In a crawler's camera lift, this block joins the lead nut to two scissor arms. Its origin is the arms' pivot axis on the screw's line, with y to the rear. The arms' inner faces are at x = ±32. Each turns on an 8 mm bush that reaches in to x = ±26.9 and is held by an M4 screw. The nut's body is 15 mm in diameter and runs from y = −21 to −2. Behind it, a 6 mm flange has M4 threads at x = ±12 and ears to ±16. A fixed cap 40 mm wide comes to y = 4.9 at the end of travel, and a ceiling lies 11 mm above the axis. With the lift down, the scissors' other two arms and the rails beside them lie under the block's ends, from x = ±22 outward, and rise to 8.5 mm below the axis. A 6 x 3 magnet at (11.5, −6.5) faces up to a switch. The arms push rearward with 2.1 kN when the crawler hangs, and pull forward with up to 1.45 kN when it lifts. It runs in sewage; 100 a year.

The larger load goes rearward, so the nut's flange sits behind the block and takes 2.1 kN by plain contact. Only the 1.45 kN of lifting passes through the two M4 screws.

The block is 63.8 mm wide, which leaves 0.1 mm to each arm, and 21 mm high, 0.5 mm under the ceiling. Its ends slim down to 12 mm, which clears the arms and rails below by 2.5 mm. The weakest place is the middle, where the 15.4 mm bore leaves 5.6 mm of height over a depth of 19 mm. With 1.05 kN on each arm about 25 mm out, the stress there is 26 N m / 337 mm³, or roughly 80 MPa. Stainless 303 carries that, mills well and needs no coating.

The bore gives the nut 0.2 mm a side, so it can settle on the screw before it is clamped. Behind the flange a slot 41 mm wide lets the ends pass the cap. The magnet has a glued pocket in the top.

CAD program (FreeCAD, mm):

```python
"""Crosshead. The hanging crawler presses it onto the nut's flange. Its ends reach back past the screw cap."""

import FreeCAD as App
import Part
from FreeCAD import Vector

REAR = Vector(0, 1, 0)
FRONT = Vector(0, -1, 0)
UP = Vector(0, 0, 1)
SIDES = (1, -1)
PITCH = {2: 0.4, 2.5: 0.45, 3: 0.5, 4: 0.7, 5: 0.8, 6: 1.0, 8: 1.0, 12: 1.0, 20: 1.5, 33: 1.5}  # fine threads from M8 on
CLEARANCE = {2: 2.4, 2.5: 2.9, 3: 3.4, 4: 4.5, 5: 5.5, 6: 6.6}
LEAD_IN = 0.4
SHEET_THIN = 1.52
SHEET = 3.04
GLUE_GAP = 0.1  # added to every hole that a magnet is glued into
SHORT_X = 32
PIN_D = 8
SLIDER_BUSH_L = 13
SIDE_GAP = 0.3
HOUSING_W = 70
CHEST_W = 40
CROSSHEAD_FRONT, CROSSHEAD_SEAT, CROSSHEAD_BACK, CROSSHEAD_H, SLIDER_TAP = -21, -2, 7, 21, 6.6  # along y from the arms' pivot axis
NUT_SEAT = 15.4
NUT_FLANGE_T = 6
NUT_SPOT = 12
NUT_EAR = 4
HOME_MAGNET = (6, 3)
HOME_SPOT = (11.5, -6.5)
CHEEK_X = HOUSING_W / 2 + SHEET_THIN  # inner face of the plates that stand outside the arms; the bushes' heads lie beyond them


def at_y(spots, y):
    return [Vector(x, y, z) for x, z in spots]


def drill(part, points, out, d, depth):
    for p in points:
        part = part.cut(Part.makeCylinder(d / 2, depth, p, out * -1))
    return part


def bore(part, points, out, d, depth):
    """A seat with a lead-in."""
    for p in points:
        part = part.cut(Part.makeCone(d / 2 + LEAD_IN, d / 2, LEAD_IN, p, out * -1))
    return drill(part, [p - out * LEAD_IN for p in points], out, d, depth - LEAD_IN)


def tap(part, points, out, d, depth):
    """A blind thread, with its core hole two pitches deeper."""
    part = drill(part, points, out, d, depth)
    return drill(part, [p - out * depth for p in points], out, d - PITCH[d], 2 * PITCH[d])


def block(x, y, z):
    """A box between two limits along y; x and z are widths about the middle."""
    return Part.makeBox(x, y[1] - y[0], z, Vector(-x / 2, y[0], -z / 2))


def both_sides(half):
    """Corners on the +x side, with their mirror images."""
    return half + [(-x, z) for x, z in half[::-1]]


SLIDER_HEAD_X, NUT_SPOTS = CHEEK_X + SHEET + SIDE_GAP, [(s * NUT_SPOT, 0) for s in SIDES]

end = SHORT_X - 0.1
neck = (19.5, 6)
quarter = [(end, 6), neck, (16, CROSSHEAD_H / 2)]
half = [(x, -z) for x, z in quarter[::-1]] + quarter
corners = at_y(both_sides(half), CROSSHEAD_BACK)
profile = Part.Face(Part.makePolygon(corners + corners[:1]))
head = profile.extrude(FRONT * (CROSSHEAD_BACK - CROSSHEAD_FRONT))
neck_edges = [
    e for e in head.Edges
    if abs(abs(e.CenterOfMass.x) - neck[0]) < 0.01 and abs(abs(e.CenterOfMass.z) - neck[1]) < 0.01
]
head = head.makeFillet(5, neck_edges)

head = head.cut(block(2 * (NUT_SPOT + NUT_EAR + SIDE_GAP), (CROSSHEAD_SEAT, CROSSHEAD_BACK), CROSSHEAD_H))
head = head.cut(block(CHEST_W + 1, (CROSSHEAD_SEAT + NUT_FLANGE_T, CROSSHEAD_BACK), CROSSHEAD_H))
head = bore(head, [Vector(0, CROSSHEAD_SEAT, 0)], REAR, NUT_SEAT, CROSSHEAD_SEAT - CROSSHEAD_FRONT)
head = drill(head, at_y(NUT_SPOTS, CROSSHEAD_FRONT), FRONT, CLEARANCE[4], CROSSHEAD_SEAT - CROSSHEAD_FRONT)
head = drill(head, [Vector(*HOME_SPOT, CROSSHEAD_H / 2)], UP, HOME_MAGNET[0] + GLUE_GAP, HOME_MAGNET[1])
for s in SIDES:
    out = Vector(s, 0, 0)
    head = bore(head, [out * end], out, PIN_D, end - SLIDER_HEAD_X + SLIDER_BUSH_L)
    head = tap(head, [out * (SLIDER_HEAD_X - SLIDER_BUSH_L)], out, 4, SLIDER_TAP)

result = head.removeSplitter()
Part.show(result)
```
